In the mouth of a mist cannon a ring-shaped pipe feeds six nozzles, spaced 60° apart on a 160 mm circle round the air jet and leaning 35° inward. The jet leaves a throat of 67 mm radius, the mouth's wall beside the ring lies at 96 mm radius, and water or disinfectant comes in from behind, midway between two nozzles, at 8 bar and 1 L/min. Nozzles and inlet screw into small bosses with 4.9 mm spigots, which are welded on, and every nozzle should get the same pressure; 100 rings are needed a year.

A hoop of 10 × 1 mm tube on an 80 mm radius fills the space from 75 to 85 mm. It stays 8 mm outside the jet, and 11 mm from the mouth's wall.

Stainless 304 welds to its bosses and takes disinfectant without chlorine, such as dilute hydrogen peroxide. Chlorine bleach pits it, first at the welds and in the gaps round the spigots, so bleach must stay out of the cannon's tank. At 8 bar the wall sees only 0.8 × 4 / 1 = 3.2 MPa. The 8 mm bore carries 1 L/min at 0.33 m/s even before the flow splits two ways, so the pressure hardly falls round the ring.

The tube is rolled and its ends butt together for one weld, placed midway between two nozzles. Seven 5 mm holes go through the wall only: six lean inward at 35°, and one faces back for the inlet. They place the bosses' spigots, but with 0.1 mm of play in a 1 mm wall a boss can still rock some 5° on the round tube, so a jig must hold the nozzles' 35° while the bosses are tacked.

The model, in CadQuery:

```python
"""Nozzle ring. A hoop of tube; the weld that closes its butted ends is not drawn"""

import cadquery as cq

RING_R = 80
RING_INLET = (0, RING_R)
NOZZLE_LEAN = 35

hoop = (
    cq.Workplane("XZ")
    .moveTo(RING_R, 0)
    .circle(5)
    .circle(4)
    .revolve(359.98, (0, 0, 0), (0, 1, 0))
    .rotate((0, 0, 0), (0, 0, 1), 30)
)

nozzle = (
    cq.Workplane("XY")
    .workplane(offset=5.2 + 1)
    .circle(5 / 2)
    .extrude(-(3 + 1))
    .rotate((0, 0, 0), (0, 1, 0), -NOZZLE_LEAN)
    .translate((RING_R, 0, 0))
)
for k in range(6):
    hoop = hoop.cut(nozzle.rotate((0, 0, 0), (0, 0, 1), 60 * k))

inlet = cq.Workplane("XY", origin=(*RING_INLET, -5 - 1)).circle(5 / 2).extrude(3 + 1)
hoop = hoop.cut(inlet)

result = hoop
```
